This is one flank of a walking ant toy's body, and it carries the crank and legs of its side. Take the crank axis as datum. A 10 mm plastic crank hub turns there and presses on the plate with about 14 N when the motor stalls. End legs swing on M3 screws 89 mm ahead and 89 mm behind, level with the axis, and a sliding middle leg is guided by an M3 screw 36 mm above it. The floor's tabs, 16 mm wide and 3 mm thick, arrive 12.5 mm below the axis, 45 mm ahead and 48.5 mm behind. The walls' tabs, 3 mm thick and 11 mm high, arrive 3 mm above it, 72.5 mm ahead and 68.5 mm behind. Nothing may hang lower than 26 mm below the axis. The flank should look like an ant's body in a bright colour. It is used indoors, and 3,000 are needed a year.

All the joints are parallel holes, so one laser-cut sheet fixes their spacing in a single cut. I use 3 mm MDF with yellow faces, which need no painting.

The crank hub runs directly in a 10.4 mm hole. At stall the pressure is 14 N / (10 × 3 mm) = 0.5 MPa, low enough for a slow toy to do without a bush. The two pivots and the guide get 3.3 mm holes, in which M3 screws are clamped as studs.

Slots for the floor and wall tabs have 0.25 mm of play, so a child can push the plate over all four at once. The outline is a smooth curve about 197 mm long, with chest, hump and tail. The hump rises to 45 mm above the axis and gives the guide screw board to sit in. The lower edge lies 21 mm below the axis, inside the limit.

The part in build123d (millimetres):

```python
"""Side plate."""

from build123d import *

BOARD = 3
TAB_PLAY = 0.25
TAB_WIDE = 16
TAB_NARROW = 11
RUN_HOLE = 3.3
PIVOT_X = 89
GUIDE_Z = 36
FLOOR_Z = -11
KEEL_Z = -21
FRONT_X, REAR_X = 72.5, -68.5  # middles of the walls
FLOOR_TABS_X = (45, -48.5)
WALL_TAB_Z = 3
PLATE_CHEST = [(68, KEEL_Z), (78, -18.5), (88, -11.5), (95, -1), (98, 11), (96.5, 22)]
PLATE_SHOULDER = [PLATE_CHEST[-1], (89.5, 28.7), (79, 34.7), (66, 37.7), (49, 35.7), (33, 27.5)]
PLATE_HUMP = [PLATE_SHOULDER[-1], (27, 39), (11, 45.2), (-3, 40), (-10.5, 27)]
PLATE_TAIL = [PLATE_HUMP[-1], (-28, 32.7), (-50, 38.2), (-72, 40.8), (-86, 38), (-95, 29.5), (-98.5, 16), (-96.5, 3), (-88, -11.5), (-74, KEEL_Z)]
HUB_D = 10
HUB_HOLE = HUB_D + 0.4

with BuildPart() as plate:
    with BuildSketch():
        with BuildLine():
            for curve in (PLATE_CHEST, PLATE_SHOULDER, PLATE_HUMP, PLATE_TAIL):
                Spline(*curve)
            Line(PLATE_TAIL[-1], PLATE_CHEST[0])
        make_face()
        with Locations(*[(x, FLOOR_Z - BOARD / 2) for x in FLOOR_TABS_X]):
            Rectangle(TAB_WIDE + TAB_PLAY, BOARD + TAB_PLAY, mode=Mode.SUBTRACT)
        with Locations((FRONT_X, WALL_TAB_Z), (REAR_X, WALL_TAB_Z)):
            Rectangle(BOARD + TAB_PLAY, TAB_NARROW + TAB_PLAY, mode=Mode.SUBTRACT)
        with Locations((PIVOT_X, 0), (-PIVOT_X, 0), (0, GUIDE_Z)):
            Circle(RUN_HOLE / 2, mode=Mode.SUBTRACT)
        Circle(HUB_HOLE / 2, mode=Mode.SUBTRACT)  # the crank's bearing
    extrude(amount=BOARD)

result = plate.part
```
